Behind each rear flank of a robot's hood lie the plugs and water couplings that must be parted before the hood comes off. We want a removable cover for that opening, ideally one part for both sides, which are mirror images.

Datum is the frontmost nut; x runs aft, y up the flat, leaning flank. M5 nuts are at (0, 0), (93.2, 73.3), (186.3, 146.7), (279.5, 220), (414.7, 220), (550, 220), (591.5, 110), (633, 0), and along y = 0 at x = 126.6, 253.2, 379.8 and 506.4 mm. The opening's corners are (40, 14), (284, 206), (540, 206) and (613, 14).

It sees rain, spray and heat, and bears no load. Two per robot, 120 a year.

One part fits both flanks if it can simply be turned over. So it gets no folds, no countersinks and no fixed outer face: a flat sheet with plain 5.5 mm holes, used with button-head screws.

I laser-cut it from 2 mm 5052 aluminium and paint it. It weighs about 0.63 kg, so a fitter can hold it with one hand while he turns the last screw.

The outline is the opening's own four-sided shape, drawn 26 mm outside its edge: 685 mm along the bottom, 283 mm along the top and 244 mm high before its corners are rounded by 12 mm. The screw line then lies 12 mm inside the rim, and 14 mm of hood sheet remains between screws and opening. With nuts at most 135 mm apart, a sheet this thin lies down all round without a frame.

The model, in build123d:

```python
"""Rear flank panel. x runs aft and y up the flank, as in the brief, but the frontmost nut's hole lies at (1109.6, 32), not at the origin."""

import math
from build123d import *

CLEAR = {3: 3.4, 4: 4.5, 5: 5.5, 6: 6.6, 8: 9, 10: 11, 12: 13.5, 16: 18}  # clearance holes: ISO 273 medium, but for M16, which has 17.5 there
PANEL_T = 2
PANEL_EDGE = 12
FLANK_REAR = [(1075, 20), (1385, 264), (1668, 264), (1760, 20)]


def inset(points, by):
    """A polygon drawn in all round."""
    turn = math.copysign(1, sum(a[0] * b[1] - a[1] * b[0] for a, b in zip(points, points[1:] + points[:1])))
    out = []
    for before, here, after in zip(points[-1:] + points, points, points[1:] + points[:1]):
        n1, n2 = (Vector(a[1] - b[1], b[0] - a[0]).normalized() * turn for a, b in ((before, here), (here, after)))
        corner = Vector(here[:2]) + (n1 + n2) * (by / (1 + n1.dot(n2)))
        out.append((corner.X, corner.Y))
    return out


def along_edges(points, pitch):
    """Even steps along each side of a polygon, from corner to corner."""
    steps = [(a, b, max(round(math.dist(a, b) / pitch), 1)) for a, b in zip(points, points[1:] + points[:1])]
    return [Pos(a[0] + (b[0] - a[0]) * k / n, a[1] + (b[1] - a[1]) * k / n) for a, b, n in steps for k in range(n)]


def rounded_wire(points, r=0):
    """A closed polygon of (x, y) or (x, y, corner radius)."""
    corners = []
    for before, here, after in zip(points[-1:] + points, points, points[1:] + points[:1]):
        p, radius = Vector(here[:2]), here[2] if len(here) > 2 else r
        a, b = (Vector(before[:2]) - p).normalized(), (Vector(after[:2]) - p).normalized()
        half = math.radians(a.get_angle(b)) / 2
        corners.append((p + a * (radius / math.tan(half)), p + (a + b).normalized() * (radius / math.sin(half) - radius), p + b * (radius / math.tan(half))) if radius else (p,))
    edges = []
    for here, after in zip(corners, corners[1:] + corners[:1]):
        edges += [Edge.make_three_point_arc(*here)] * (len(here) > 1) if len(here) > 1 else []
        if (after[0] - here[-1]).length > 1e-6:
            edges.append(Edge.make_line(here[-1], after[0]))
    return Wire(edges)


def outline(points, r=0, mode=Mode.ADD):
    """Sketches a polygon with rounded corners."""
    add(Face(rounded_wire(list(points), r)), mode=mode)


points = FLANK_REAR
pitch = 135
corner = 12

with BuildPart() as part:
    with BuildSketch():
        outline(points, corner)
        with Locations(*along_edges(inset(points, PANEL_EDGE), pitch)):
            Circle(CLEAR[5] / 2, mode=Mode.SUBTRACT)
    extrude(amount=PANEL_T)

result = part.part
```
